This upright plate carries a crawling robot's 60 g leg unit on indoor tables; 4 are needed a year. From its lower front corner (x rearward, y up, mm) it holds an M4 hip screw at (7, 62) under 12 N, M5 axle screws at (102, 62) and (102, 9.2) under 14 N each, an M4 wire anchor set by hand from (34.6, 25.5) to 30.5 mm further rearward, 27° downward, under 8.7 N, an M4 band post set from (42, 75.8) to 38.5 mm rearward under 3.7 N, and a 0.5 mm tie wire that passes through at (10.6, 10.4) and round the lower edge. The anchor is live at 6 V and must be insulated from the other screws; each unit also needs three loose foot layers 3 mm thick, two 16 x 27 mm and one 34 x 27 mm, to given outlines, and stock and mass are to be saved.

All the loads lie in the plate's plane or bend it slightly, and the screws must be insulated, so I choose 3 mm plywood, laser cut. At 14 N an axle screw presses on its hole with 14 / (5.3 × 3) = 0.9 MPa.

The outline is 112 × 80 mm, which leaves 4.8 mm of wood in front of the hip hole and 7.3 mm behind the axle holes. The top edge steps down to 72 mm at the rear, and the rear corners are rounded to 8 mm. Fixed screws get clearance holes of 4.3 and 5.3 mm. Anchor and post get 4.3 mm slots, where a nut's clamping holds them at any point. Above the post's slot only 2 mm of wood remains. It bears 10 N, enough for the band and for the unit's weight of 0.6 N, but a hand's grip can exceed that, so the unit must not be lifted by it.

The areas between the screws carry little, so the three foot layers are cut from it. Their windows save both sheet and weight. The tie wire's 1.2 mm hole is drilled.

CAD program (build123d, mm):

```python
"""Side plate."""

from math import cos, radians, sin
from build123d import *

PLY = 3
M4_CLEAR, M5_CLEAR = 4.3, 5.3
PLATE_LENGTH, PLATE_HEIGHT = 112, 80
STEP_START = 83.5
DECK_HEIGHT = 72  # the top edge steps down to this just ahead of the upper axle
REAR_CORNER = 8  # radius of both rear corners
HIP = (7, 62)
AXLE_X = 102
UPPER_AXLE, LOWER_AXLE = (AXLE_X, 62), (AXLE_X, 9.2)
BAND_SLOT_START, BAND_SLOT_LENGTH = (42, 75.8), 38.5  # the rail above it bears 10 N, and is no handle
ANCHOR_SLOT_START, ANCHOR_SLOT_LENGTH, ANCHOR_SLOT_ANGLE = (34.6, 25.5), 30.5, -27
CHEEK_WINDOWS = [((59.6, 48), 0), ((63.8, 43.4), 180)]
CORE_WINDOW = (86.4, 22)
SKID_HOLE, SKID_HOLE_D = (10.6, 10.4), 1.2
SOCKET = 5.3  # the cheeks' radius round the leg's end
TOE = (4.5, -18.8)
FOOT_FRONT, FOOT_TOP = -9.4, 7.9
HOOK_FRONT, HOOK_TIP, HOOK_MOUTH = -11.8, 2.3, 1.5
HOOK_DEPTH, HOOK_GAP = 2.7, 1.6  # steps in x and y along the notch's 45 degree edges
HOOK_BEVEL, STOP_BEVEL, NICK = 2.6, 1.5, 0.7
TAIL_LENGTH, TAIL_WIDTH = 17, 10
TAIL_ROOT, TAIL_BLEND = 10.5, 8


def polar(origin, length, angle):
    return (origin[0] + length * cos(radians(angle)), origin[1] + length * sin(radians(angle)))


def place(point, z=0, angle=0):
    return Location((*point, z), (0, 0, angle))


AXLES = (UPPER_AXLE, LOWER_AXLE)
WEIGHT = (TAIL_LENGTH, FOOT_TOP - TAIL_WIDTH / 2)
HEEL = (FOOT_FRONT, TOE[1] + TOE[0] - FOOT_FRONT)
STOP = (-SOCKET, FOOT_TOP - STOP_BEVEL)


def hook_corners():
    """The front of the foot, from the toe round the unused band hook to its top."""
    root = (FOOT_FRONT + HOOK_DEPTH, HOOK_MOUTH + HOOK_DEPTH)
    return [
        TOE,
        HEEL,
        (FOOT_FRONT, HOOK_MOUTH),
        root,
        (root[0] - HOOK_GAP, root[1] + HOOK_GAP),
        (HOOK_FRONT, HOOK_TIP),
        (HOOK_FRONT, FOOT_TOP - HOOK_BEVEL),
        (HOOK_FRONT + HOOK_BEVEL, FOOT_TOP),
        (-SOCKET - STOP_BEVEL, FOOT_TOP),
    ]


def cheek_outline():
    with BuildSketch() as outline:
        with BuildLine():
            Polyline(*hook_corners(), STOP, (-SOCKET, 0))
            RadiusArc((-SOCKET, 0), (0, -SOCKET), -SOCKET)
            Polyline((0, -SOCKET), (TOE[0], -SOCKET), TOE)
        make_face()
    return outline.sketch


def core_outline():
    nick_x = -SOCKET - STOP_BEVEL + NICK
    underside = FOOT_TOP - TAIL_WIDTH
    with BuildSketch() as outline:
        with BuildLine():
            Polyline(*hook_corners(), (nick_x, FOOT_TOP - NICK), (nick_x + NICK, FOOT_TOP), (TAIL_LENGTH, FOOT_TOP))
            ThreePointArc((TAIL_LENGTH, FOOT_TOP), polar(WEIGHT, TAIL_WIDTH / 2, 0), (TAIL_LENGTH, underside))
            Polyline((TAIL_LENGTH, underside), (TAIL_ROOT, underside), (TOE[0], HEEL[1]), TOE)
        make_face()
        fillet(outline.vertices().sort_by_distance((TAIL_ROOT, underside))[0], TAIL_BLEND)
    return outline.sketch


cheek, core = cheek_outline(), core_outline()
step_end = STEP_START + PLATE_HEIGHT - DECK_HEIGHT
slots = ((BAND_SLOT_START, BAND_SLOT_LENGTH, 0), (ANCHOR_SLOT_START, ANCHOR_SLOT_LENGTH, ANCHOR_SLOT_ANGLE))
with BuildPart() as plate:
    with BuildSketch() as outline:
        Polygon(
            (0, 0), (PLATE_LENGTH, 0), (PLATE_LENGTH, DECK_HEIGHT), (step_end, DECK_HEIGHT),
            (STEP_START, PLATE_HEIGHT), (0, PLATE_HEIGHT), align=None,
        )
        fillet(outline.vertices().group_by(Axis.X)[-1], REAR_CORNER)
        for start, length, angle in slots:
            with Locations(polar(start, length / 2, angle)):
                SlotCenterToCenter(length, M4_CLEAR, rotation=angle, mode=Mode.SUBTRACT)
        with Locations(*[place(ankle, 0, turn) for ankle, turn in CHEEK_WINDOWS]):
            add(cheek, mode=Mode.SUBTRACT)
        with Locations(CORE_WINDOW):
            add(core, mode=Mode.SUBTRACT)
    extrude(amount=PLY)
    with Locations(HIP):
        Hole(M4_CLEAR / 2)
    with Locations(*AXLES):
        Hole(M5_CLEAR / 2)
    with Locations(SKID_HOLE):
        Hole(SKID_HOLE_D / 2)

result = plate.part
```
